This plate roofs a label printer's compartment and carries small fittings. Positions are (x, y) in mm: x from the inner face of the printer's upright main plate, y from its front edge.

- The main plate's top edge fills x = -10 to 0, with M4 threads at x = -5, y = 150, 200, 310, 430, 520, 580.
- Four posts, 25 x 35, rise through from x = 0, centred at y = 110, 250, 392, 466.
- Above, an applicator arm's foot takes M6 screws at (85, 174) and (186, 174); M6 threaded props stand at (207, 189) and (207, 402).
- Below: guard hooks, M3 at x = 228 and 240, y = 215 and 585, carrying 4 kg; a safety switch, M3 at (226, 509) and (226, 531); a button panel, M4 at (232, 300) and (232, 410).
- The guard is 4 mm thick; its outer faces are at x = 252 and y = 604.
- Keep y below 65 free for a moving pad.
- 60 a year.

Everything here screws to one flat surface, so I use a laser-cut sheet with no folds. It is 6 mm thick: the M6 props and foot screws then get a full diameter of thread, with no nuts to hold inside the compartment. In 6061 aluminium it weighs 2.1 kg; steel would be about three times that.

The plate runs from x = -10 to 252, flush with the main plate's back and the guard's face, and from y = 95 to 602. The front stays open for the pad.

The posts pass through notches with 0.5 mm of room around them. The first post stands at the front edge, so its notch is open there. Behind the notches a 9.5 mm strip remains on the main plate's edge and takes the row of M4 screws.

The switch's holes are tapped M3. The hooks have clearance holes for screws from above, and the button panel's screws are countersunk.

The part in build123d (millimetres):

```python
"""Top plate. In the product's x and y; its underside is z = 0."""

from build123d import *

X, Y, Z = Vector(1, 0, 0), Vector(0, 1, 0), Vector(0, 0, 1)
CLEAR = {3: 3.4, 4: 4.5, 5: 5.5, 6: 6.6, 8: 9, 10: 11, 12: 13.5}
PLATE_T = 10
TOP_X, TOP_Y, TOP_T, TOP_BOLTS = (-10, 252), (95, 602), 6, (150, 200, 310, 430, 520, 580)
HORN_YS = (215, 585)
HORN_BOLTS = (228, 240)
PANEL_BOLTS = [(232, 300), (232, 410)]
SWITCH_AT = (226, 520)
SWITCH_BOLTS = (-11, 11)
POST_YS = (110, 250, 392, 466)
POST_W = 35
POST_T = 25
FOOT_BOLTS = [(85, 174), (186, 174)]
STUDS = [(207, 189), (207, 402)]


def outline(points, plane=Plane.XY):
    """A polygon; a third number rounds that corner."""
    with BuildSketch(plane) as sketch:
        area = sum(a[0] * b[1] - b[0] * a[1] for a, b in zip(points, points[1:] + points[:1]))
        Polygon(*[p[:2] for p in (points if area > 0 else points[::-1])], align=None)
        for p in points:
            if len(p) > 2 and p[2]:
                fillet(sketch.vertices().sort_by_distance((p[0], p[1], 0))[0], p[2])
    return sketch.sketch


def oblong(x0, x1, y0, y1, radius=0):
    return [(x0, y0, radius), (x1, y0, radius), (x1, y1, radius), (x0, y1, radius)]


def prism(points, start, end, axis="z", mode=Mode.ADD):
    """An outline drawn across an axis (z: x y, x: y z, y: x z) and extruded along it."""
    plane, way = {"z": (Plane.XY.offset(start), Z), "x": (Plane.YZ.offset(start), X), "y": (Plane.XZ.offset(-start), Y)}[axis]
    extrude(outline(points, plane), amount=end - start, dir=way, mode=mode)


def block(x0, x1, y0, y1, z0, z1, mode=Mode.ADD):
    with Locations(((x0 + x1) / 2, (y0 + y1) / 2, (z0 + z1) / 2)):
        Box(abs(x1 - x0), abs(y1 - y0), abs(z1 - z0), mode=mode)


def boss(d, points, way, length, mode=Mode.ADD):
    with Locations(*[Plane(origin=p, z_dir=way).location for p in points]):
        Cylinder(d / 2, length, align=(Align.CENTER, Align.CENTER, Align.MIN), mode=mode)


def drill(d, points, way, depth):
    boss(d, points, way, depth, Mode.SUBTRACT)


def countersink(d, points, way, depth):
    """A clearance hole for an ISO 10642 head."""
    drill(CLEAR[d], points, way, depth)
    with Locations(*[Plane(origin=p, z_dir=way).location for p in points]):
        Cone(1.12 * d, d / 2, 0.62 * d, align=(Align.CENTER, Align.CENTER, Align.MIN), mode=Mode.SUBTRACT)


def level(points, z=0):
    return [(*p, z) for p in points]


with BuildPart() as plate:
    prism(oblong(*TOP_X, *TOP_Y, 2), 0, TOP_T)
    for y in POST_YS:
        block(-0.5, POST_T + 0.5, y - POST_W / 2 - 0.5, y + POST_W / 2 + 0.5, 0, TOP_T, Mode.SUBTRACT)
    drill(CLEAR[4], [(-PLATE_T / 2, y, 0) for y in TOP_BOLTS], Z, TOP_T)
    countersink(4, level(PANEL_BOLTS, TOP_T), -Z, TOP_T)
    drill(6, level(FOOT_BOLTS + STUDS), Z, TOP_T)
    drill(3, [(SWITCH_AT[0], SWITCH_AT[1] + y, 0) for y in SWITCH_BOLTS], Z, TOP_T)
    drill(CLEAR[3], [(x, y, 0) for x in HORN_BOLTS for y in HORN_YS], Z, TOP_T)

result = plate.part
```
